Please design the half pin for a small hinge: two alike go into each, one from either end, so 1,000,000 a year. It is the axle, and outside the barrel it shows a ball tip in antique brass colour.

Datum is the barrel's end face. The first knuckle is a curled, split steel ring, 6 mm outside with a 3.6 mm bore, complete for 11.5 mm. The pin must stay fixed in it against a 50 N pull. The next knuckle starts at 14.15 mm, has the same bore and must turn freely on the pin. The opposite pin comes to meet this one; the middle is at 25 mm.

The worst load is 125 N across the pin at the edge of the turning knuckle, with a factor of 1.5. The knuckles are plated, up to 8 microns a surface. The tip may project 12 mm.

A million headed pins a year points to cold heading from wire, here C10C steel, with the knurl rolled on.

The knurl is 3.7 mm over its crests, 0.1 mm more than the bore, and 10 mm long, so it stays within the complete ring. The split ring springs open and grips; the 50 N pull is to be tested.

Beyond it the shank is 3.45 mm. That leaves 0.15 mm of play, of which plating on both pieces takes up to about 0.03. At 24.5 mm long it stops 0.5 mm short of the middle and bears over 9.3 mm. The load acts 4.15 mm beyond the knurl: 125 × 4.15 / 4.03 mm³ = 129 MPa, under half of the roughly 300 MPa expected of drawn wire. A 1 mm taper finds the bores.

The 5.8 mm collar seats on the barrel and ends the press stroke. The ball, also 5.8 mm, brings the tip to 7.1 mm. The 4.2 mm waist between them is an undercut, so it is turned after heading.

The model, in CadQuery:

```python
"""Pin."""

from math import sqrt
import cadquery as cq

LENGTH = 50
BORE_R = 1.8
HEAD_D = 5.8             # collar and ball
HEAD_H = 7.1
COLLAR_H = 2.3
COLLAR_EDGE = 0.2
WAIST_D = 4.2
BALL_Z = 4.9
BALL_R = 2.4             # radius of the ball's flank: the ball is a little flattened
WAIST_TOP = BALL_Z - sqrt(BALL_R**2 - (BALL_R - (HEAD_D - WAIST_D) / 2)**2)
SHANK_D = 2 * BORE_R - 0.15
KNURL_D = 2 * BORE_R + 0.1      # over the crests of the straight knurl
KNURL_LENGTH = 10               # within the closed ring of the outer knuckle
KNURL_LEAD = 0.4
POINT_D = 2.8
POINT_LENGTH = 1
PIN_GAP = 1                     # between the two points, in the middle of the centre knuckle
PIN_SHANK = (LENGTH - PIN_GAP) / 2


def ball_radius_at(z):
    return HEAD_D / 2 - BALL_R + sqrt(BALL_R**2 - (z - BALL_Z)**2)


def shank_outline(band_d):
    """Radius and height of the shank's corners, from the point up to the collar."""
    return [(0, -PIN_SHANK), (POINT_D / 2, -PIN_SHANK), (SHANK_D / 2, POINT_LENGTH - PIN_SHANK),
            (SHANK_D / 2, -KNURL_LENGTH - KNURL_LEAD), (band_d / 2, -KNURL_LENGTH), (band_d / 2, 0)]


waist_top, crown = (WAIST_D / 2, WAIST_TOP), (ball_radius_at(HEAD_H), HEAD_H)
collar = [(HEAD_D / 2 - COLLAR_EDGE, 0), (HEAD_D / 2, COLLAR_EDGE),
          (HEAD_D / 2, COLLAR_H - COLLAR_EDGE), (HEAD_D / 2 - COLLAR_EDGE, COLLAR_H)]

# The knurl is drawn as a plain band over its crests
result = (
    cq.Workplane("XZ")
    .polyline([(0, HEAD_H), *shank_outline(KNURL_D), *collar, (WAIST_D / 2, COLLAR_H), waist_top])
    .threePointArc((HEAD_D / 2, BALL_Z), crown)
    .close()
    .revolve(360, (0, 0, 0), (0, 1, 0))
)
```
